An indoor robot stands on two cross beams, one at the nose and one turned round at the tail; one design must serve both, 7,200 a year. Datum: beam centre at the casters' mounting face, z up, mm.
- Casters at (±160, 0), four M5 on 46 × 46. Their wheels sweep a radius of 53.5, up to z −21.
- A floor plate, top at z −54, hangs from M5 screws at (±70, ±54).
- 16 mm posts with M8 stand at (±211.5, 27); each presses with up to 350 N when the robot is knocked.
- 12 mm posts with M4 stand at (±60, 27), (±110, 27), (±110, −25), (±22, −25).
- Small brackets need M3 threads at (±46, −2), (±46, −24), (±85, 24).
- The outer cover's corners have an inside radius of 82 about (±154, 15).

The outer posts stand 51.5 mm outboard of the casters, so the beam bends between them: 350 N × 51.5 mm = 18 N·m. A flat 3 mm strip would be far too soft. A hat section in 3 mm S235, laser cut and bent, puts the stiffness where it is needed.

In the middle its legs reach down 54 mm to feet on the floor plate. From 95 mm outward they are cut back to lips 17 mm deep, which clear the caster wheels by 7 mm. With these lips the wing sees about 40 MPa.

The section is 82 mm wide because a 16 mm post at 27 mm ends exactly where the 6 mm outer bend begins. The wings' corners on one side are cut off obliquely to clear the cover.

All post holes for nose and tail are in every beam, so there is one part number. M5 clinch nuts take the casters and the floor plate, since 3 mm is thin for an M5 thread.

The part in build123d (millimetres):

```python
"""Caster beam. Here z = 0 is the ground under the robot; the brief's datum, the casters' mounting face, lies at z = 84."""

import math
from build123d import *

SIDES = (1, -1)
TAIL_POST_X = (22, 110)
TAIL_POST_Y = 193
PAN_Z = 26
PAN_T = 4
PAN_TOP = PAN_Z + PAN_T
CASTER_X = 160
CASTER_Y = (-180, 168)
CASTER_H = 84
CASTER_PITCH = 46
BEAM_T, BEAM_HALF, BEAM_CORNER, BEAM_W, BEAM_LEG, BEAM_FOOT, BEAM_LIP = 3, 222, 196, 82, 95, 64, 17
BEAM_TOP = CASTER_H + BEAM_T
POST_IN = 27
POST_Y = (CASTER_Y[0] + POST_IN, CASTER_Y[1] - POST_IN)
DECK_POST_X = 60
TAIL_POSTS = [(s * x, y) for x, y in [(TAIL_POST_X[1], POST_Y[1]), *[(x, TAIL_POST_Y) for x in TAIL_POST_X]] for s in SIDES]
BEAM_BOLTS = [(x, y) for x in (70, -70) for y in (54, -54)]
BEAM_MOUNTS = [(x, y) for x in (46, -46) for y in (-2, -24)]
TRAY_LEGS = [(85, 24), (-85, 24)]
CORE_X = 211.5
CLEAR = {2.5: 2.9, 3: 3.4, 4: 4.5, 5: 5.5, 6: 6.6, 8: 9}
CLINCH = {2.5: (4.2, 6.3, 1.5), 4: (5.4, 7.9, 2), 5: (6.4, 8.7, 2)}  # hole, body and height of a self-clinching nut
UP = (Align.CENTER, Align.CENTER, Align.MIN)
CUT = Mode.SUBTRACT
Z = Vector(0, 0, 1)


def tan(degrees):
    return math.tan(math.radians(degrees))


def facing(point, direction):
    """A place whose z axis points along direction."""
    return Location(Plane(origin=point, z_dir=direction))


def shape(corners):
    """A polygon from (x, y) or (x, y, radius) corners."""
    area = sum(a[0] * b[1] - a[1] * b[0] for a, b in zip(corners, corners[1:] + corners[:1]))
    with BuildSketch() as sketch:
        Polygon(*[c[:2] for c in corners[:: 1 if area > 0 else -1]], align=None)
        for x, y, radius in (c for c in corners if len(c) == 3):
            fillet(sketch.vertices().sort_by_distance((x, y, 0))[0], radius)
    return sketch.sketch.face()


def both_sides(corners):
    """The corners of a right half, followed by their mirror images."""
    return corners + [(-c[0], *c[1:]) for c in reversed(corners)]


def oblong(width, height, radius=0, at=(0, 0)):
    """A rectangle with round corners, or a slot if the radius is half its height."""
    with BuildSketch() as sketch:
        with Locations(at):
            if 2 * radius >= min(width, height):
                SlotOverall(max(width, height), min(width, height), rotation=90 * (height > width))
            elif radius:
                RectangleRounded(width, height, radius)
            else:
                Rectangle(width, height)
    return sketch.sketch.face()


def folded(points, thickness, inside=1.0):
    """The section of a bent sheet about its middle line; the inside radius is given in thicknesses."""
    with BuildSketch() as sketch:
        with BuildLine():
            FilletPolyline(*points, radius=(inside + 0.5) * thickness)
        trace(line_width=thickness)
    return sketch.sketch.face()


def grid(pitch, at=(0, 0)):
    return [(at[0] + a * pitch[0] / 2, at[1] + b * pitch[1] / 2) for a in SIDES for b in SIDES]


def pegs(places, d, length, draft=0.0, mode=Mode.ADD):
    """Round bosses or holes that start d across at each place and run along its z axis, widening by draft."""
    with Locations(*places):
        if draft:
            Cone(d / 2, d / 2 + length * tan(draft), length, align=UP, mode=mode)
        else:
            Cylinder(d / 2, length, align=UP, mode=mode)


def holes(places, d, depth):
    pegs(places, d, depth, mode=CUT)


def at_z(points, z, direction=Z):
    return [facing((x, y, z), direction) for x, y in points]


BEAM_POSTS = [(s * CORE_X, POST_IN) for s in SIDES]
BEAM_DECK_POSTS = [(s * DECK_POST_X, POST_IN) for s in SIDES] + [(x, CASTER_Y[1] - y) for x, y in TAIL_POSTS]  # one beam serves nose and tail
CASTER_BOLTS = [bolt for s in SIDES for bolt in grid((CASTER_PITCH, CASTER_PITCH), (s * CASTER_X, 0))]

top, web, foot = CASTER_H + BEAM_T / 2, (BEAM_W - BEAM_T) / 2, PAN_TOP + BEAM_T / 2
with BuildPart() as part:
    extrude(Plane.YZ * folded(both_sides([(BEAM_FOOT, foot), (web, foot), (web, top)]), BEAM_T), amount=BEAM_HALF, both=True)
    for side in SIDES:  # the wings clear the swivelling casters
        extrude(Plane.XZ * oblong(200, 100, 12, (side * (BEAM_LEG + 100), BEAM_TOP - BEAM_LIP - 50)), amount=BEAM_FOOT, both=True, mode=CUT)
        corner = [(BEAM_CORNER, -BEAM_FOOT), (BEAM_CORNER, -30), (BEAM_HALF + 1, 5), (BEAM_HALF + 1, -BEAM_FOOT)]  # and the shell's corners
        extrude(shape([(side * x, y) for x, y in corner]), amount=BEAM_TOP, mode=CUT)
    holes(at_z(BEAM_BOLTS, PAN_TOP) + at_z(CASTER_BOLTS, CASTER_H), CLINCH[5][0], BEAM_T)
    holes(at_z(BEAM_POSTS, CASTER_H), CLEAR[8], BEAM_T)
    holes(at_z(BEAM_DECK_POSTS, CASTER_H), CLEAR[4], BEAM_T)
    holes(at_z(BEAM_MOUNTS + TRAY_LEGS, CASTER_H), 3, BEAM_T)

result = part.part
```
